Two gears of a servo turn on this fixed pin, one above the other, in grease and at different speeds. From the underside of the gearbox floor, a brass bush bored 1.97 mm grips it between 0 and 2 mm, the gears with 2.00 mm bores fill 2.1 to 13.4 mm, and a second bush, bored 2.00 mm, must slide over its top between 13.5 and 15.5 mm when the housing is closed. A jammed output puts side loads of 190 N at 8.3 mm and 80 N at 12 mm on it, in the same direction; 30,000 are required a year.

Bending decides the material. With supports at the middles of the two bushes, the top one carries (190 × 7.3 + 80 × 11) / 13.5 = 168 N. The moment at the larger load is 168 × 6.2 − 80 × 3.7 = 746 N mm, which on this diameter is about 980 MPa. The long gear bores spread the load and lower that, but a soft pin would still be at risk. Hardened 100Cr6 carries it and also gives the gears a hard running surface.

The pin is ground to 1.98 mm along its whole length. That one size is 0.01 mm tight in the lower bush and 0.02 mm free in the gears and the upper bush, so no step is needed.

At 15.2 mm long it enters the upper bush by 1.7 mm and stays clear of the bush's far end. Both ends have 0.3 mm chamfers, to start the press and to find the upper bush blind.

The part in FreeCAD (millimetres):

```python
"""Middle pin."""

import FreeCAD as App
import Part
from FreeCAD import Vector

lead_in = 0.3
pin_d = 1.98
middle_pin_l = 15.2


def half_section(*points):
    """(radius, height) points of a turned piece."""
    corners = [Vector(r, 0, z) for r, z in points]
    return Part.Face(Part.makePolygon(corners + corners[:1]))


def sleeve(d, bore, length, chamfer_l):
    """Half section of a ring with its outer edges broken."""
    r = d / 2
    return half_section((bore / 2, 0), (r - chamfer_l, 0), (r, chamfer_l), (r, length - chamfer_l),
                        (r - chamfer_l, length), (bore / 2, length))


section = sleeve(pin_d, 0, middle_pin_l, lead_in)

result = section.revolve(Vector(0, 0, 0), Vector(0, 0, 1), 360)
Part.show(result)
```
